We fill the space between two shaft seals with barrier oil, so that a leak does not reach the bearings. This part keeps the seals apart and lets the oil through to the shaft.

Heights count from its lower end, which rests on a washer 23.9 mm outside with a 14.3 mm bore. The upper seal's open face starts at 8 mm; its outer case runs from 20.5 to 24 mm in diameter. The housing's bore is 24 mm. Two filling ports of 4.2 mm enter through its wall at 4 mm height, 90° apart. The part may end up at any angle to them. Inside, a 14 mm shaft turns at up to 80 rpm.

The lower seal's pressure load, 597 N, runs through it lengthwise. If that seal fails, product arrives too. Plan on 300 a year.

The part may sit at any angle, so the oil needs a way round it. I turn a 316 ring, 8 mm long, with a groove round the outside 4 mm wide, centred at port height. Two opposite 2.5 mm holes lead from the groove to the shaft. Oil from either port finds them without any alignment at assembly.

The 17 mm bore leaves 1.5 mm of oil round the shaft. The outside is 23.9 mm, an easy fit in the 24 mm bore, and the full-width lands at both ends press on the washer and on the upper seal's case.

The groove's floor is 21 mm in diameter, so 2 mm of wall carries the load. Less the two holes, that section is about 109 mm², and 597 N gives 5.5 MPa. 316 covers the case of a failed lower seal.

CAD program (CadQuery, mm):

```python
"""Seal spacer."""

import cadquery as cq

edge = 0.3
seal_d = 24
lantern_width = 8
lantern_bore = 17
lantern_groove_d = 21
lantern_groove = 4
lantern_hole_d = 2.5
spacer_play = 0.1


def cut_groove(inner_d, outer_d, z, width):
    """The ring that a grooving tool takes out, up from z."""
    return cq.Workplane("XY", origin=(0, 0, z)).circle(outer_d / 2).circle(inner_d / 2).extrude(width)


piece = (
    cq.Workplane("XY")
    .circle((seal_d - spacer_play) / 2)
    .circle(lantern_bore / 2)
    .extrude(lantern_width)
    .faces("<Z")
    .edges()
    .chamfer(edge)
    .faces(">Z")
    .edges(cq.selectors.RadiusNthSelector(1))
    .chamfer(edge)
)
piece = piece.cut(cut_groove(lantern_groove_d, seal_d, (lantern_width - lantern_groove) / 2, lantern_groove))

cross_hole = (
    cq.Workplane("YZ", origin=(0, 0, lantern_width / 2))
    .circle(lantern_hole_d / 2)
    .extrude(seal_d, both=True)
)

result = piece.cut(cross_hole)
```
